Four equal arms carry a table top from a central socket, so we need 1,200 a year. They are joined permanently to both neighbours.

Datum: the socket's axis and its lower face. The socket is a steel cylinder, 40 mm across and 55 mm high. The underside of the top's steel frame lies 272.5 mm above the datum. Along each arm's diagonal the frame offers flat metal from 240 mm out, and the washers of the top's screws begin at about 330 mm. The arm has to end on the flat between them.

The worst case is a person leaning on the table's edge above one arm, which puts about 700 N down on its outer end. The arms can be seen from a wheelchair and are wiped with disinfectant, so there should be no ledges or pockets. We have no dies, and the joints need room for a welding torch.

A straight strut of flat bar, set on edge, spans from socket to frame with two cuts and no other work. It is 40 × 8 mm S235, sawn to 400 mm along its lower edge, welded and then powder-coated with the rest of the bracket.

It rises at 43°. The lower end is mitred upright, which makes a joint 54.7 mm high, almost the full height of the socket. The upper end is cut level and gives 58.7 mm of contact under the frame, from 254 to 312 mm out, clear of the washers.

Even if the arm worked as a plain cantilever, 700 N × 263 mm / (8 × 40² / 6) = 86 MPa, well within S235. The bar's depth stands in the plane of the load, where it counts. Both flat sides are open, so a torch can lay a fillet along each side of both joints.

CAD program (FreeCAD, mm):

```python
"""Arm. Flat bar, mitred upright for the socket and level for the top's frame.

Drawn lying down: x runs along the lower edge, y towards the upper edge, and z = 0 is the middle of the thickness.
The origin is the lower corner at the socket, level with the socket's lower face and 20 mm from its axis.
In place, x rises outwards at ARM_SLOPE.
"""

from math import radians, sin, tan

import FreeCAD as App
import Part
from FreeCAD import Vector

LOWEST = 711
RAISED = 34
TOP_T = 44.5
FRAME_T = 5
ARM_W, ARM_T, ARM_SLOPE = 40, 8, 43
TAPER_L = 41
RIM_LIP = 4
PLATE_T = 8
RAM_L = 410
FOOT_T = 8
FOOT_IN = 5
LOWER_H = 60
WELL_L = 55
LOWER_Z = RIM_LIP + PLATE_T
LOWER_TOP = LOWER_Z + LOWER_H
TUBE_Z = LOWER_TOP - WELL_L
RAM_Z = TUBE_Z + FOOT_T - FOOT_IN + RAISED
SOCKET_Z = RAM_Z + RAM_L - TAPER_L
TOP_Z = LOWEST + RAISED - TOP_T
ARM_L = (TOP_Z - FRAME_T - SOCKET_Z) / sin(radians(ARM_SLOPE))  # along its lower edge

slope = tan(radians(ARM_SLOPE))
points = [(0, 0), (ARM_L, 0), (ARM_L - ARM_W / slope, ARM_W), (ARM_W * slope, ARM_W), (0, 0)]
outline = Part.makePolygon([Vector(x, y, -ARM_T / 2) for x, y in points])
arm = Part.Face(outline).extrude(Vector(0, 0, ARM_T))

result = arm
Part.show(result)
```
